Two hollow beams run forward along the floor plate of a welding positioner. Each needs its open front end closed.

- The beam is box section, 120 mm wide and 100 mm high, with 10 mm walls and 4 mm outer corners. Its end is cut at 36° to the floor, and the lower edge reaches farthest forward.
- The beam lies on the floor plate, which runs on 35 mm past that lower edge.
- Nothing may stand above the beam's top or ahead of its lower edge, where people step and trucks pass.
- It must bear knocks from pallet-truck wheels and keep dust and spatter out.
- It is painted with the base.
- 80 are needed a year.

A flat bar laid on the slope closes the end, and 120 × 15 mm bar in S235 already has the beam's width, so two saw cuts finish the piece. The 15 mm is thicker than the beam's own wall, because this is the face that the wheels hit.

The sloping cut is 100 / sin 36° = 170 mm long, and the bar's underside matches it. Square ends would stick up above the beam and out over the floor plate. So both ends are bevelled: the upper one lies level with the beam's top, and the lower one stands upright above the beam's front edge, about 18.5 mm high. That shortens the outer face to 139 mm. The two bevels differ, 54° and 36° from a square cut, so the bar fits only one way up.

The part in CadQuery (millimetres):

```python
"""Base nose. Flat bar on the sloping end of a base beam: flush with its top, upright at the toe.

Drawn lying flat: z = 0 is the face that rests on the beam's cut end, and x runs down the slope from the beam's top edge.
"""

from math import radians, sin, tan
import cadquery as cq

RAIL_W = 120
RAIL_H = 100
NOSE_ANGLE, NOSE_T = 36, 15
NOSE_L = RAIL_H / sin(radians(NOSE_ANGLE))

slant = tan(radians(NOSE_ANGLE))
nose = (
    cq.Workplane("XZ")
    .polyline([(0, 0), (NOSE_L, 0), (NOSE_L - NOSE_T * slant, NOSE_T), (NOSE_T / slant, NOSE_T)])
    .close()
    .extrude(RAIL_W / 2, both=True)
)

result = nose
```
